A cable conduit winds round a robot's elbow and has to be held on the side of the forearm, at a place where the casting offers no seat. Taking the elbow axis as origin, x along the forearm and z up, the only seat is a machined boss, flat from about x = 102 to 180 mm and 93 to 113 mm high, with two M6 threads at x = 114 and 134, z = 103. The bought clamp has a 68 × 22 mm foot and two M6 screws 54 mm apart; its middle belongs at x = 58, z = 86, with the screw line rising 30° toward +x, within 10 mm of the boss's face. The elbow motor, 116 mm square, is centred on the origin; allow for a 100 N tug on the conduit, and 600 pieces a year.

This is a bracket in one plane, so a flat plate does the job without a bend: 6 mm S355, laser cut, then drilled and tapped. Its outline is a short level arm over the boss, 18 mm wide, running into a slanted arm about 20 mm wide under the clamp.

The clamp screws go into M6 threads in the plate itself. Six millimetres gives them one diameter of thread and saves loose nuts beside the motor. The two fixing holes are 6.6 mm clearance holes.

A 100 N tug straight off the plate acts 56 mm from the nearer fixing screw, a moment of 5.6 N m. The section through that hole is (18 − 6.6) × 6² / 6 = 68 mm³, so the stress is 82 MPa, far below the steel's 355 MPa yield.

The lowest corner, rounded to 6 mm, stays about 4 mm above the motor's side. It is painted.

The model, in OpenSCAD:

```openscad
// Arm clamp plate.

$fn = 96;

CLEAR_M6 = 6.6;

CLAMP_SPAN = 54;
CLAMP_PLATE_T = 6;
CLAMP_D = 6;

ARM_BOSS = [124, 62, 103];

// Positions and directions in the plate's plane are (x, z).
seat = 104 * [cos(56), sin(56)];
across = [cos(30), sin(30)];
screws = [ARM_BOSS.x, ARM_BOSS.z];
corners = [[32, 60], [91, 94], [143, 94], [143, 112], [80, 112], [22, 78]];
corner_r = 6;

function pair(at, along, span) = [at + along * span / 2, at - along * span / 2];

module holes(spots, d) {
    for (p = spots)
        translate(p) circle(d = d);
}

module clamp_plate_outline() {
    // inner corner
    offset(r = -corner_r) offset(delta = corner_r)
        // outer corners
        offset(r = corner_r) offset(delta = -corner_r)
            polygon(corners);
}

translate([0, ARM_BOSS.y + CLAMP_PLATE_T, 0])
    rotate([90, 0, 0])
        linear_extrude(CLAMP_PLATE_T)
            difference() {
                clamp_plate_outline();
                // plate screws
                holes(pair(screws, [1, 0], 20), CLEAR_M6);
                // conduit clamp
                holes(pair(seat, across, CLAMP_SPAN), CLAMP_D);
            }
```
